This is the back half of an outdoor 100 W generator's case, 10,000 a year. Depths run from its open rim: a front cup's 146.94 mm spigot enters 2.5 mm and seals on an O-ring against the rim; a stator 126 mm across, with a 3 mm high key on its edge, is shrunk in with its back at 12 mm, and its end turns (87 to 114 mm across) reach 25 mm; a rotor with magnets, 80.4 mm across and 20 mm long like the stator, ends level with the stator's back; a 35 x 11 mm bearing, which must slide, ends at 37 mm on a 1.7 mm wave washer; and a flat bracket lies at 44 mm, with four M6 bolts on an 80 mm circle. Four M5 screws on a 140 mm circle, in line with the bolts, reach 37.8 mm, and thread lock seals them, as their holes run right through inside the O-ring; midway between screws, 33 mm off the axis, a grommet with a waist of 14.3 x 3.5 mm carries the leads, and the case passes 9.5 N m of braking torque to the bracket.

Ten thousand a year pays for a die, so the cup is cast in A380 with 3.5 mm walls and draft, and only its working faces are machined. The 147 mm recess, the stator seat and the bearing pocket all open towards the rim, so one chucking turns them true to each other.

The stator sits on sixteen lands instead of a full ring. They are bored to 125.9 mm for a 0.1 mm shrink fit, and a shoulder in each sets the depth. The key stands between two of them.

The pocket is 35.03 mm across so that the bearing slides, inside a hub 41 mm across at its rim. Its end is closed, as are the M6 holes, so water has no way in there. Webs join the hub to four feet 12 mm high, which leave space for the leads and the screw tips. Each screw gets 14 mm of thread in its rib, nearly three diameters, because aluminium threads are weak.

The part in CadQuery (millimetres):

```python
"""Rear housing."""

import math
import cadquery as cq

BODY_D, CUP_H, WALL, EDGE_R = 150, 32, 3.5, 1.2
CORE_DRAFT, PIN_DRAFT, CORNER_R = 2, 1.5, 0.8
STOCK, LEAD_IN = 0.5, 0.4  # on machined faces, and at the mouth of each seat
SCREWS = 4
SCREW_PCD = 140
SCREW_D = 5
SCREW_PITCH = 0.8
CLEAR_D = 5.5
RIB_R, RIB_BLEND = 8, 3
PILLAR_R = 6  # the screw ribs, inside
LAND_ANGLES, LAND_W, LAND_R = (21, 37, 53, 69), 3.5, 60.3  # sixteen lands round the stator
REGISTER_D = 147
REGISTER_DEPTH = 2.5
BOSS_H = 42
REAR_LEDGE, REAR_DRAFT = 0.5, 2.5  # its rim stands out all round the front cup's
FEET, FOOT_H, FOOT_D, FOOT_PCD, WEB_W = 4, 12, 13, 80, 3.5  # mounting face with ISO M6 holes
BOLT_D, BOLT_PITCH, FOOT_THREAD, FOOT_DRILL, FOOT_CAP = 6, 1, 10, 13, 2
REAR_OD = 35  # ISO 15 bearing 6202-2RS, clearance C3
POCKET_D = REAR_OD + 0.03  # G7, greased: the rear bearing slides against the wave washer, also in frost
HUB_D, HUB_RIM, POCKET_STEP_D = 41, 14, 28.5  # the pocket takes the bearing 3 before the magnets reach the stator
WASHER_SEAT = 38.7
CLEAR_L, TAP_STOCK = 18, 0.5  # the rest of each rib is tapped
GROMMET_D, GROMMET_R, GROMMET_ANGLE = 14, 33, 135
STATOR_D = 126
SEAT_DEPTH = 12
STATOR_PRESS = 0.1
REAR_Z = FOOT_H + CUP_H


def tan(degrees):
    return math.tan(math.radians(degrees))


def radius(shape):
    """How far the centre of an edge or vertex lies from the z axis."""
    center = shape.Center()
    return math.hypot(center.x, center.y)


def spread(tool, pcd, count):
    """Copies of a solid, evenly spaced on a pitch circle."""
    solid = tool.solids().val()
    return (
        cq.Workplane("XY")
        .polarArray(pcd / 2, 0, 360, count)
        .eachpoint(lambda loc: solid.moved(loc), combine=False)
    )


def turned(*corners):
    """A solid of revolution about z through corners (r, z), or (r, z, fillet)."""
    points = [c[:2] for c in corners]
    section = cq.Sketch().polygon([*points, points[0]])
    for r, z, blend in (c for c in corners if len(c) == 3):
        section = section.vertices(cq.selectors.NearestToPointSelector((r, z, 0))).fillet(blend).reset()
    return cq.Workplane("XZ").placeSketch(section).revolve(360, (0, 0, 0), (0, 1, 0))


def cored(d, mouth, floor, *corner, draft=CORE_DRAFT):
    """A cast hole that is d across at its mouth and narrows by the draft toward its floor."""
    return turned((0, mouth), (d / 2, mouth), (d / 2 - abs(floor - mouth) * tan(draft), floor, *corner), (0, floor))


def bored(d, mouth, floor):
    """A turned seat with a lead-in at its mouth."""
    return turned((0, mouth), (d / 2 + LEAD_IN, mouth), (d / 2, mouth + math.copysign(LEAD_IN, floor - mouth)), (d / 2, floor), (0, floor))


def clearance_hole(mouth, end):
    return cored(CLEAR_D + 2 * abs(end - mouth) * tan(PIN_DRAFT), mouth, end, draft=PIN_DRAFT)


def cup(floor, root):
    """A cast cup with screw ribs and stator lands, and the bearing's hub on its floor."""
    plan = (
        cq.Sketch()
        .circle(BODY_D / 2 - WALL)
        .parray(SCREW_PCD / 2, 0, 360, SCREWS)
        .circle(PILLAR_R, mode="s")
        .reset()
    )
    for angle in LAND_ANGLES:
        plan = (
            plan.parray(BODY_D / 2, angle, 360, SCREWS)
            .rect(BODY_D - 2 * LAND_R, LAND_W, mode="s")
            .reset()
        )
    plan = (
        plan.clean()
        .vertices().filter(lambda v: radius(v) < SCREW_PCD / 2).fillet(1).reset()
        .vertices().filter(lambda v: radius(v) > SCREW_PCD / 2).fillet(3).reset()
    )
    inside = turned((0, -STOCK), (BODY_D, -STOCK), (BODY_D, floor), (root, floor, EDGE_R),
                    (HUB_D / 2, HUB_RIM, EDGE_R), (0, HUB_RIM))
    room = (
        cq.Workplane("XY", origin=(0, 0, -STOCK))
        .placeSketch(plan)
        .extrude(BOSS_H, taper=CORE_DRAFT)
        .intersect(inside)
    )
    room = (
        room.edges()
        .filter(lambda e: e.Center().z > floor - 0.01 and radius(e) > LAND_R - WALL)
        .fillet(EDGE_R)
    )

    outline = (
        cq.Sketch()
        .circle(BODY_D / 2 + REAR_LEDGE)
        .parray(SCREW_PCD / 2, 0, 360, SCREWS)
        .circle(RIB_R + REAR_LEDGE)
        .reset()
        .clean()
        .vertices()
        .fillet(RIB_BLEND)
        .reset()
    )
    return (
        cq.Workplane("XY", origin=(0, 0, -STOCK))
        .placeSketch(outline)
        .extrude(CUP_H + STOCK, taper=REAR_DRAFT)
        .faces(">Z")
        .edges()
        .fillet(EDGE_R)
        .cut(room)
    )


def rear_casting():
    """The back carries a cross of webs from the bearing's hub to the four feet"""
    floor = CUP_H - WALL
    root = HUB_D / 2 + (floor - HUB_RIM) * tan(CORE_DRAFT)
    cross = (
        cq.Sketch()
        .circle(root)
        .parray(FOOT_PCD / 4, 0, 360, FEET)
        .rect(FOOT_PCD / 2, WEB_W + STOCK)
        .reset()
        .parray(FOOT_PCD / 2, 0, 360, FEET)
        .circle(FOOT_D / 2 + STOCK)
        .reset()
        .clean()
        .vertices()
        .fillet(2)
        .reset()
    )
    webs = (
        cq.Workplane("XY", origin=(0, 0, CUP_H))
        .placeSketch(cross)
        .extrude(FOOT_H + STOCK, taper=CORE_DRAFT)
    )
    casting = cup(floor, root).union(webs)
    casting = (
        casting.edges()
        .filter(lambda e: abs(e.Center().z - CUP_H) < 0.01 and radius(e) < FOOT_PCD / 2 + FOOT_D)
        .fillet(EDGE_R)
    )
    cap = turned((0, floor), (FOOT_D / 2, floor), (FOOT_D / 2 - FOOT_CAP, floor - FOOT_CAP, EDGE_R), (0, floor - FOOT_CAP))
    foot_core = cored(BOLT_D - BOLT_PITCH - TAP_STOCK, REAR_Z + STOCK, REAR_Z - FOOT_DRILL + 1)
    grommet_angle = math.radians(-GROMMET_ANGLE)
    grommet = cored(GROMMET_D, CUP_H, floor).translate(
        (GROMMET_R * math.cos(grommet_angle), GROMMET_R * math.sin(grommet_angle), 0)
    )
    return (
        casting.union(spread(cap, FOOT_PCD, FEET))
        .cut(spread(foot_core, FOOT_PCD, FEET))
        .cut(cored(REGISTER_D - STOCK, -STOCK, REGISTER_DEPTH - STOCK, CORNER_R))
        .cut(cored(STATOR_D - STOCK, -STOCK, SEAT_DEPTH - STOCK, CORNER_R))
        .cut(cored(REAR_OD - STOCK, HUB_RIM, WASHER_SEAT - STOCK, CORNER_R, draft=PIN_DRAFT))
        .cut(cored(POCKET_STEP_D, WASHER_SEAT - STOCK, REAR_Z - WALL, CORNER_R))
        .cut(spread(clearance_hole(-STOCK, CLEAR_L), SCREW_PCD, SCREWS))
        .cut(spread(cored(SCREW_D - SCREW_PITCH - TAP_STOCK, CUP_H, CLEAR_L), SCREW_PCD, SCREWS))
        .cut(grommet)
    )


drill = (BOLT_D - BOLT_PITCH) / 2
screw_holes = (
    cq.Workplane("XY")
    .polarArray(SCREW_PCD / 2, 0, 360, SCREWS)
    .circle(SCREW_D / 2)
    .extrude(CUP_H)
)
foot_hole = turned((0, 0), (BOLT_D / 2, 0), (BOLT_D / 2, -FOOT_THREAD), (drill, -FOOT_THREAD),
                   (drill, -FOOT_DRILL), (0, -FOOT_DRILL - drill * tan(20))).translate((0, 0, REAR_Z))

housing = (
    rear_casting()
    .intersect(cq.Workplane("XY").box(2 * BODY_D, 2 * BODY_D, REAR_Z, centered=(True, True, False)))
    .cut(bored(REGISTER_D, 0, REGISTER_DEPTH))
    .cut(bored(STATOR_D - STATOR_PRESS, REGISTER_DEPTH, SEAT_DEPTH))
    .cut(bored(POCKET_D, HUB_RIM, WASHER_SEAT))
    .cut(screw_holes)
    .cut(spread(foot_hole, FOOT_PCD, FEET))
)

result = housing
```
